In a robot's elbow, a small motor drives a hollow reducer from one side so that cables can pass through the middle. This is the gear on the reducer.

Datum: the back face of the reducer's input flange; distances run backward.

- Input flange: Ø32, more than 3 mm thick, six M3 threads on Ø25.5.
- Pinion: module 1, 25 teeth, 20° pressure angle, 32.5 mm off the axis. Its teeth span 2.5 to 12.5 mm.
- A Ø17 cable sleeve runs through the centre and must not touch.
- Room: Ø64, with a plate at 20.5 mm.
- Up to 3,750 rpm and about 1 N m. Greased.

400 a year.

The centre distance sets the teeth: 2 × 32.5 − 25 = 40 at module 1. The tooth force is small, 1 N m / 20 mm = 50 N, but the pitch line runs at 7.9 m/s. Wear matters more than strength, so I use 16MnCr5, hobbed and case-hardened.

The teeth are 9 mm wide and lie inside the pinion's 10 mm, with half a millimetre to spare at each end.

Toward the reducer, the gear has a Ø36 collar with a Ø32 pilot, 3 mm deep, that fits over the input flange. I grind that pilot after hardening, because it decides how true the gear runs. A wheel can't grind a sharp corner where it meets the web; the radius left there could hold the gear off the flange. So the pilot has a relief groove at its foot, 1 mm wide and 0.3 mm deep into the collar, turned before hardening. That leaves 1.7 mm of collar wall and, short of the lead-in, 1.5 mm of ground pilot.

Six M3 screws pass through the 12 mm web. A Ø19 bore leaves 1 mm all round the cable sleeve.

The model, in build123d:

```python
"""J4 gear. z = 0 is its rear face and z runs toward the reducer; the brief's datum lies at z = 12."""

import math
from collections import namedtuple
from build123d import *

Holes = namedtuple("Holes", "spots out d depth kind pitch", defaults=("drill", 0))  # kind: drill, flat, ream or tap
Turned = namedtuple("Turned", "start outside inside grooves mouth", defaults=((), (), 0))  # (diameter, end) along z; grooves: (diameter, start); mouth: a special chamfer inside
Reducer = namedtuple("Reducer", "od flange pcd n screw body depth face low bore shaft out out_pcd out_n out_screw hub in_pcd in_screw")
Z = Vector(0, 0, 1)
FLIP = Rot(180, 0, 0)


def polar(r, angle, centre=(0, 0)):
    return centre[0] + r * math.cos(math.radians(angle)), centre[1] + r * math.sin(math.radians(angle))


def circle(d, n, start=0):
    return [polar(d / 2, start + 360 * k / n) for k in range(n)]


def point(frame, x=0, y=0, z=0):
    return (frame * Pos(x, y, z)).position


def way(frame, direction=Z):
    return point(frame, *direction) - frame.position


def holes(frame, spots, *sizes):
    """A hole pattern on a face; the frame's z points out of the metal."""
    return Holes([point(frame, *spot) for spot in spots], way(frame), *sizes)


LEAD_IN = 0.5
POINT_ANGLE = 140
GROOVE_DEPTH = 1.5
GROOVE_WIDTH = 3
PITCH = {3: 0.5, 4: 0.7, 5: 0.8, 6: 1, 8: 1.25}
CLEAR = {3: 3.4, 4: 4.5, 5: 5.5, 6: 6.6}
SIZE_17 = Reducer(od=84, flange=7, pcd=74, n=12, screw=3, body=64, depth=28.5, face=20, low=-35.5, bore=19, shaft=24, out=54, out_pcd=40, out_n=12, out_screw=3, hub=32, in_pcd=25.5, in_screw=3)
PILOT_DEPTH = 3
J4_MODULE = 1
J4_GEAR_TEETH = 40
J4_BACKLASH = 0.06
J4_GEAR_WEB = 12
RELIEF_WIDTH = 1  # of the groove at the pilot's foot, where the grinding wheel runs out
RELIEF_DEPTH = 0.3  # also the length of the slope from the groove up to the pilot
J4_GEAR = Turned(0, [(J4_MODULE * (J4_GEAR_TEETH + 2), 9), (36, J4_GEAR_WEB + PILOT_DEPTH)],
                 [(SIZE_17.bore, J4_GEAR_WEB), (SIZE_17.hub + 2 * RELIEF_DEPTH, J4_GEAR_WEB + RELIEF_WIDTH - RELIEF_DEPTH), (SIZE_17.hub, J4_GEAR_WEB + PILOT_DEPTH)])
GEAR_HOLES = holes(FLIP, circle(SIZE_17.in_pcd, 6), CLEAR[3], J4_GEAR_WEB + 1)


def outline(points):
    """A polygon through (x, y) or (x, y, corner radius)."""
    area = sum(a[0] * b[1] - b[0] * a[1] for a, b in zip(points, [*points[1:], points[0]]))
    with BuildSketch(mode=Mode.PRIVATE) as sketch:
        Polygon(*[p[:2] for p in points][:: 1 if area > 0 else -1], align=None)
        for x, y, radius in (p for p in points if len(p) > 2):
            fillet(sketch.vertices().sort_by_distance((x, y, 0))[0], radius)
    return sketch.sketch


def spun(points):
    with BuildPart(mode=Mode.PRIVATE) as solid:
        revolve(Plane.XZ * outline(points), Axis.Z)
    return solid.part


def spin(points, *frames, mode=Mode.ADD):
    """Revolves a section of (radius, z) about the z of each frame."""
    solid = spun(points)
    add([frame * solid for frame in frames] or solid, mode=mode)


def ring(inner, outer, start, end, mode=Mode.ADD):
    spin([(inner / 2, start), (outer / 2, start), (outer / 2, end), (inner / 2, end)], mode=mode)


def tap_drill(pattern):
    return round(pattern.d - (pattern.pitch or PITCH[pattern.d]), 1)


def tap_drill_depth(pattern):
    return pattern.depth + 2 * (pattern.pitch or PITCH[pattern.d])


def ream_drill(pattern):
    return round(pattern.d - (0.2 if pattern.d < 13 else 0.5), 1)


def drill(*patterns):
    cutters = []
    for pattern in patterns:
        r, depth = pattern.d / 2, pattern.depth
        section = [(0, 0), (r, 0), (r, -depth)]
        if pattern.kind in ("tap", "ream"):
            r, deeper = (tap_drill(pattern) / 2, tap_drill_depth(pattern)) if pattern.kind == "tap" else (ream_drill(pattern) / 2, depth + 1)
            section += [(r, -depth), (r, -deeper)]
        tip = 0 if pattern.kind == "flat" else r / math.tan(math.radians(POINT_ANGLE / 2))
        cutter = spun([*section, (0, section[-1][1] - tip)])
        cutters += [Plane(spot, z_dir=pattern.out) * cutter for spot in pattern.spots]
    add(cutters, mode=Mode.SUBTRACT)


def stepped(profile, side):
    """The (radius, z) line of a turned face, outside (1) or inside (-1), with a lead-in on each edge that stands out."""
    start = profile.start
    steps, edge = (profile.outside, LEAD_IN) if side > 0 else (profile.inside, profile.mouth or LEAD_IN)
    line, sizes = [], [-side * math.inf, *(d for d, _ in steps), -side * math.inf]
    for (d, end), before, after in zip(steps, sizes, sizes[2:]):
        rises = (side * (d - other) / 2 if d else 0 for other in (before, after))
        first, last = (rise if rise < 1.5 * edge else edge for rise in rises)
        line += [(d / 2 - side * first, start), (d / 2, start + first)] if first > 0 else [(d / 2, start)]
        line += [(d / 2, end - last), (d / 2 - side * last, end)] if last > 0 else [(d / 2, end)]
        start = end
    return [p for p, previous in zip(line, [(-1, 0), *line]) if math.dist(p, previous) > 1e-6]


def turn(profile):
    end = profile.outside[-1][1]
    spin([(0, profile.start), *stepped(profile, 1), (0, end)])
    hollow = [(0, profile.start)]
    for r, z in [*stepped(profile, -1), (0, end)]:
        hollow.append((r, z))
        if r == 0:
            if len(hollow) > 2:
                spin(hollow, mode=Mode.SUBTRACT)
            hollow = [(0, z)]
    for d, z in profile.grooves:
        ring(d - 2 * GROOVE_DEPTH, d + 1, z, z + GROOVE_WIDTH, Mode.SUBTRACT)


def tooth_gap(module, teeth, backlash):
    """The gap between two involute teeth of 20 degrees, lying on +x."""
    def involute(angle):
        return math.tan(angle) - angle

    def flank(r, side):
        half = (math.pi * module / 2 + backlash) / (2 * pitch) - involute(pressure) + involute(math.acos(min(base / r, 1)))
        return polar(r, side * math.degrees(half))

    pitch, pressure = module * teeth / 2, math.radians(20)
    base, root, tip = pitch * math.cos(pressure), pitch - 1.25 * module, pitch + 1.2 * module
    with BuildSketch(mode=Mode.PRIVATE) as gap:
        with BuildLine():
            for side in (1, -1):
                ThreePointArc(*(flank(r, side) for r in (root, pitch, tip)))
            for r in (root, tip):
                Line(flank(r, 1), flank(r, -1))
        make_face()
    return gap.sketch


profile = J4_GEAR
teeth = J4_GEAR_TEETH
pattern = GEAR_HOLES

with BuildSketch() as gaps:
    with PolarLocations(0, teeth, 180 / teeth):
        add(tooth_gap(J4_MODULE, teeth, J4_BACKLASH))
with BuildPart() as gear:
    turn(profile)
    extrude(gaps.sketch, profile.outside[-1][1], Z, mode=Mode.SUBTRACT)
    drill(pattern)

result = gear.part
```
